Between a DN125 butterfly valve and its air actuator sits a hand gear, used outdoors, and this is its case, 2,000 a year. From the middle of its base (x away from the worm, y towards the handwheel, z up), it joins an F07 valve top with a 55 mm recess and four M8 screws on 70 mm, guides the wheel's 40 mm journal up to a shoulder at z 20, and meets a cover at z 61 with M8 bolts at (-95, ±39) and (50, ±51) and two 5 mm dowels, pressed into the case, at (-52, -41) and (53, 30). Two 32 mm sleeves turn about one axis at x -65.8, z 38, with flanges bearing outwards at y ±36 under 6.7 kN and snap rings at y -45.5 and 84; an M12 x 1 lock points at that axis at y 72, 60 degrees above x, and two M10 stop screws along x at y ±30, z 41.5 each take 10.4 kN.

The case holds a wheel, a swinging worm, a lock and two stops in line with each other, so it is one A356 casting from a metal die, milled where parts meet. Walls are 5 mm with 1.5 degrees of draft, and the floor curves up round the worm. Powder coating protects it outdoors.

Both sleeve bores are cut as one 32 mm pass, because the worm shaft runs in both. The rear bore continues in a boss to y 83. The lock needs that length: its seat lies at z 64, above the joint, so it must stand behind the cover. A slide in the die forms the boss, and its end leaves room for a rain seal and a 1 mm shim.

Thick pads back the stop screws. About 13 mm of M10 thread carries 10,400 / (π × 10 × 13) = 25 MPa. Ribs 16 mm wide join the journal's boss to the four M8 threads in the base, and a 54.9 mm spigot centres the case on the valve.

The model, in build123d:

```python
"""Gear housing."""

from math import atan, cos, degrees, radians, sqrt, tan
from build123d import *

X, Y, Z = Vector(1, 0, 0), Vector(0, 1, 0), Vector(0, 0, 1)
SIDES = (-1, 1)
PITCH = {3: 0.5, 4: 0.7, 5: 0.8, 6: 1, 8: 1.25, 10: 1.5}
RUN = 0.05
LEAD_IN, RAMP = 0.6, 30  # how far a bore's mouth widens for a seal, and at what angle
THREAD_SEAL = 1.5  # cord of the O-rings that a cone of that depth wedges into the stop screws' threads
F07_PCD = 70
SPIGOT_D = 55
SPIGOT_H = 2.5
F07 = [(i * F07_PCD / sqrt(8), j * F07_PCD / sqrt(8)) for i in SIDES for j in SIDES]
FLANGE_D = 90
BOX_H, BOX_X, BOX_W, NOSE_X, NOSE_W, WALL, DRAFT = 61, (-45, 60), 122, -103, 94, 5, 1.5
DOWEL_D = 5
DOWEL_HOLE = 6.5
DOWELS = [(-52, -41), (53, 30)]
COVER_BOLTS = [(x, s * y) for x, y in ((-95, 39), (50, 51)) for s in SIDES]
MODULE = 2.5
WHEEL_TEETH = 37
WORM_D = 29
LEAD_ANGLE = degrees(atan(MODULE / WORM_D))
WHEEL_D = MODULE * WHEEL_TEETH / cos(radians(LEAD_ANGLE))
THROW = 5
MESH_ANGLE = 15
ECC_Z = 38
ECC_X = -(WHEEL_D + WORM_D) / 2 - THROW * cos(radians(MESH_ANGLE))
ECC_D = 32
ECC_FLANGE = 37
ECC_SEAT = 36
FRONT_Y = 45.5
REAR_Y = 84
BOSS_Y, WEATHER_SEAT = REAR_Y - 1, (35.2, 2.6)  # an O-ring under a shim keeps rain out of the rear journal
JOURNAL_D = 40
SHOULDER_Z = (20, 60)
STOP_Y = 30
STOP_Z = 41.5
STOP_SEAT = 58.5
STOP_PAD = 44
LOCK_Y = 72
LOCK_SEAT = 30
LOCK_ANGLE, LUG_Y = 60, BOX_W / 2 + 1  # the lock's knob stands up in free room behind the cover
LOCK_WAY = X.rotate(Axis.Y, -LOCK_ANGLE)
LOCK_MOUTH = Vector(ECC_X, LOCK_Y, ECC_Z) + LOCK_WAY * LOCK_SEAT


def boss(d, at, way, length, mode=Mode.ADD):
    add(Solid.make_cylinder(d / 2, length, Plane(at, z_dir=way)), mode=mode)


def hole(d, at, way, depth):
    boss(d, at, way, depth, Mode.SUBTRACT)


def tapped(m, at, way, depth, pitch=None):
    """A blind thread, with three pitches of core hole under it."""
    pitch = pitch or PITCH[m]
    hole(m, at, way, depth)
    hole(m - pitch, at, way, depth + 3 * pitch)


def cone(d, at, way, length, draft, mode=Mode.ADD):
    """A cast boss or core that narrows from d by its draft."""
    add(Solid.make_cone(d / 2, d / 2 - length * tan(radians(draft)), length, Plane(at, z_dir=way)), mode=mode)


def lead_in(d, at, way, size=LEAD_IN):
    """A ramp that leads a seal into a bore along way."""
    cone(d + 2 * size, at, way, 3 * size, RAMP, Mode.SUBTRACT)


def thread_seat(m, at, way):
    """A countersink that its O-ring fills, so that the washer presses it to the root of the thread."""
    cone(m + 2 * THREAD_SEAL, at, way, 2 * THREAD_SEAL, 45, Mode.SUBTRACT)


def box_plan(inset=0):
    with BuildSketch() as plan:
        with Locations((sum(BOX_X) / 2, 0)):
            RectangleRounded(BOX_X[1] - BOX_X[0] - 2 * inset, BOX_W - 2 * inset, 12 - inset)
        with Locations((NOSE_X / 2, 0)):
            RectangleRounded(-NOSE_X - 2 * inset, NOSE_W - 2 * inset, 8 - inset)
    return plan.sketch


def tub(inset, top):
    """The housing's outside, or with inset its room: drafted walls, and a belly round the worm."""
    with BuildPart() as shape:
        with BuildSketch(Plane.XY.offset(top)):
            add(box_plan(inset - (top - BOX_H) * tan(radians(DRAFT))))
        extrude(amount=inset + 1 - top, taper=DRAFT)
        chamfer(shape.edges().group_by(Axis.Z)[0], 2 - inset / 5)
        with BuildSketch(Plane.XZ) as side:
            with Locations((NOSE_X + inset, inset + 0.5)):
                Rectangle(200, 100, align=Align.MIN)
            fillet(side.vertices().sort_by_distance((-200, -100, 0))[0], ECC_Z + 2 - inset)
        extrude(amount=BOX_W, both=True, mode=Mode.INTERSECT)
    return shape.part


def housing_casting(stock=0):
    top = BOX_H + stock
    with BuildPart() as room:
        add(tub(WALL, top))
        for x, y in COVER_BOLTS:
            with BuildSketch(Plane.XY.offset(top)):
                with Locations((x + (4 if x > 0 else -4), y + (4 if y > 0 else -4))):
                    RectangleRounded(24, 24, 8)
            extrude(amount=-top, taper=-DRAFT, mode=Mode.SUBTRACT)
        for s in SIDES:
            with BuildSketch(Plane.XY.offset(top)):
                with Locations((ECC_X - 4, s * (ECC_SEAT + 5.5))):  # pads round the eccentrics
                    RectangleRounded(48, 12, 2)
                with Locations((STOP_PAD, s * (STOP_Y + 4))):  # pads round the stop screws
                    RectangleRounded(18, 28, 2, align=(Align.MIN, Align.CENTER))
            extrude(amount=-top, taper=-DRAFT, mode=Mode.SUBTRACT)
        cone(JOURNAL_D + 13, (0, 0, 0), Z, SHOULDER_Z[0] + stock, 2, Mode.SUBTRACT)
        for s in SIDES:  # ribs that carry the F07 threads
            with BuildSketch():
                SlotCenterToCenter(F07_PCD, 16, rotation=s * 45)
            extrude(amount=SHOULDER_Z[0] - 1, taper=2, mode=Mode.SUBTRACT)
    with BuildPart() as housing:
        add(tub(0, top))
        cone(FLANGE_D, (0, 0, 3), -Z, 3 + stock, 5)
        boss(SPIGOT_D - 2 * RUN + 2 * stock, (0, 0, 0), -Z, SPIGOT_H + stock)
        cone(ECC_D + 13, (ECC_X, NOSE_W / 2 - 3, ECC_Z), Y, BOSS_Y + stock - NOSE_W / 2 + 3, DRAFT)
        for length, width, angle in ((LOCK_SEAT + 2, 21, LOCK_ANGLE), (26, ECC_D + 3, 0)):  # lug for the lock, and a web to the wall
            with BuildSketch(Plane.XZ.offset(3 - NOSE_W / 2)):
                with Locations((ECC_X, ECC_Z)), PolarLocations(length / 2, 1, angle):
                    RectangleRounded(length, width, 2)
            extrude(amount=NOSE_W / 2 - 3 - BOSS_Y - stock, taper=DRAFT)
        with BuildSketch(Plane.XY.offset(top)):  # it rises only behind the cover
            Rectangle(-2 * NOSE_X, 2 * LUG_Y)
        extrude(amount=LOCK_SEAT, taper=-DRAFT, mode=Mode.SUBTRACT)
        add(room.part, mode=Mode.SUBTRACT)
        cone(JOURNAL_D - 2.2, (0, 0, SHOULDER_Z[0] + 2), -Z, SHOULDER_Z[0] + 2, 2, Mode.SUBTRACT)
        cone(ECC_D - 2.2, (ECC_X, REAR_Y + 2, ECC_Z), -Y, REAR_Y - ECC_SEAT - 2, 1.5, Mode.SUBTRACT)
    return housing.part


with BuildPart() as housing:
    add(housing_casting())
    hole(JOURNAL_D, (0, 0, -SPIGOT_H), Z, ECC_Z)
    lead_in(JOURNAL_D, (0, 0, SHOULDER_Z[0]), -Z)
    for x, y in F07:
        tapped(8, (x, y, 0), Z, 13)
    for x, y in COVER_BOLTS:
        tapped(8, (x, y, BOX_H), -Z, 16)
    for x, y in DOWELS:
        hole(DOWEL_D - 0.02, (x, y, BOX_H), -Z, DOWEL_HOLE)
    hole(ECC_D, (ECC_X, BOSS_Y, ECC_Z), -Y, 2 * BOSS_Y)
    hole(WEATHER_SEAT[0], (ECC_X, BOSS_Y, ECC_Z), -Y, WEATHER_SEAT[1])
    hole(ECC_FLANGE, (ECC_X, -FRONT_Y, ECC_Z), -Y, 3)
    for s in SIDES:
        hole(ECC_FLANGE + 1, (ECC_X, s * ECC_SEAT, ECC_Z), -s * Y, 5)
        lead_in(ECC_D, (ECC_X, s * ECC_SEAT, ECC_Z), s * Y)
        stop = (STOP_SEAT, s * STOP_Y, STOP_Z)
        hole(23, stop, X, 3)
        thread_seat(10, stop, -X)
        hole(10, stop, -X, STOP_SEAT - STOP_PAD + 2)
    hole(17, LOCK_MOUTH, LOCK_WAY, 3)
    hole(12, LOCK_MOUTH, -LOCK_WAY, LOCK_SEAT)

result = housing.part
```
